- One of two strips that carry a drone's sliding battery tray above its tank. One shape should serve both sides: 600 a year.
- Datum: the machine's centre; this is the side at -x, and the tray goes in from the rear, toward -y.
- Rests on two clamps with M5 bolts at (-126, ±130). The threads are moulded in and scatter over about 3 mm, yet the tray must run with 0.8 mm of side play.
- A tray guide stands on top, held by M3 screws from below at x = -99.5, y = -41, 39 and 119.
- The tray's sprung pin, 4 mm thick, locks at (-106, 148). It reaches 2.4 mm below the strip's top and must lift by itself as the tray goes home.
- Legs pass at y = ±141, outboard of x = -149.
- A 4.2 kg battery with its straps, at 3 g, puts 63 N on each strip.
- Wet, with fertiliser about.

The strip is a flat beam between two bolts 260 mm apart. Phenolic laminate, 3 mm thick, stands the wet and is routed without tooling. With 63 N at mid-span, 4.1 N m over 70 mm3 give 58 MPa, and about the same where the slots begin, against about 100 for such laminate. That leaves out the help of the guide screwed on top.

The bolt holes are 9 mm, so an M5 has 4 mm of freedom and covers the scatter. The fitter sets both rails to the tray and then tightens; thick washers must bridge the holes.

The pin drops into a 4.8 mm hole. At the rear end the top is cut to a 25 degree ramp, down to a 0.4 mm edge. The pin's tip meets the ramp just above that edge and is pushed up.

Turned over, the same piece fits the other side, where ramp and pin hole do nothing. Slots and two round holes take out some weight.

The part in OpenSCAD (millimetres):

```openscad
// Rail.
// Drawn for the -x side, where the plunger is; turned over, it serves the other.
// Both are set to the tray's play before the tank's bolts get their 2 N m.

$fn = 96;

PLATE_T = 3;
LOBE_X = 126;
LOBE_Y = 130;
RAIL_HOLE = 9;
RAIL_IN = 88;
RAIL_OUT = 135;
RAIL_FRONT = -138;
RAIL_REAR = 160;
GUIDE_X = 92;
GUIDE_W = 11;
GUIDE_L = 190;
GUIDE_SCREWS = [-80, 0, 80];
GROOVE_DEPTH = 4;
GUIDE_SCREW_X = (GUIDE_W + GROOVE_DEPTH) / 2;
TRAY_FRONT = -56;
TRAY_EAR_X = 116;
PLUNGER_AT = [-106, 148];
PLUNGER_HOLE = 4.8;
RAMP = 25;  // on the rail's end: it lifts the plunger as the tray goes home
RAMP_LAND = 0.4;
M3_CLEAR = 3.4;
eps = 0.1;

GUIDE_Y = TRAY_FRONT + GUIDE_L / 2;
RAIL_SCREWS = [for (y = GUIDE_SCREWS) [GUIDE_X + GUIDE_SCREW_X, GUIDE_Y + y]];

module rounded_polygon(points, radius) {
    offset(r = radius) offset(delta = -radius) polygon(points);
}

// Slot along y, length over its round ends
module slot(length, width) {
    hull()
        for (side = [-1, 1])
            translate([0, side * (length - width) / 2]) circle(d = width);
}

module rail_profile() {
    difference() {
        rounded_polygon([
            [-RAIL_IN, RAIL_FRONT],
            [-RAIL_IN, RAIL_REAR],
            [-TRAY_EAR_X, RAIL_REAR],
            [-RAIL_OUT, -RAIL_FRONT],
            [-RAIL_OUT, RAIL_FRONT]
        ], 5);
        translate([-104, -74]) circle(9);
        translate([-104, -102]) circle(4);
        for (y = [-88, -30, 30, 88])
            translate([-122, y]) slot(36, 6);
        for (y = [-LOBE_Y, LOBE_Y])
            translate([-LOBE_X, y]) circle(d = RAIL_HOLE);
        for (p = RAIL_SCREWS)
            translate([-p[0], p[1]]) circle(d = M3_CLEAR);
        translate(PLUNGER_AT) circle(d = PLUNGER_HOLE);
    }
}

module rail() {
    difference() {
        linear_extrude(PLATE_T) rail_profile();
        // Ramp
        translate([-RAIL_OUT - eps, RAIL_REAR, RAMP_LAND])
            rotate([-RAMP, 0, 0])
                translate([0, -10, 0])
                    cube([RAIL_OUT - RAIL_IN + 2 * eps, 20, 10]);
    }
}

rail();
```
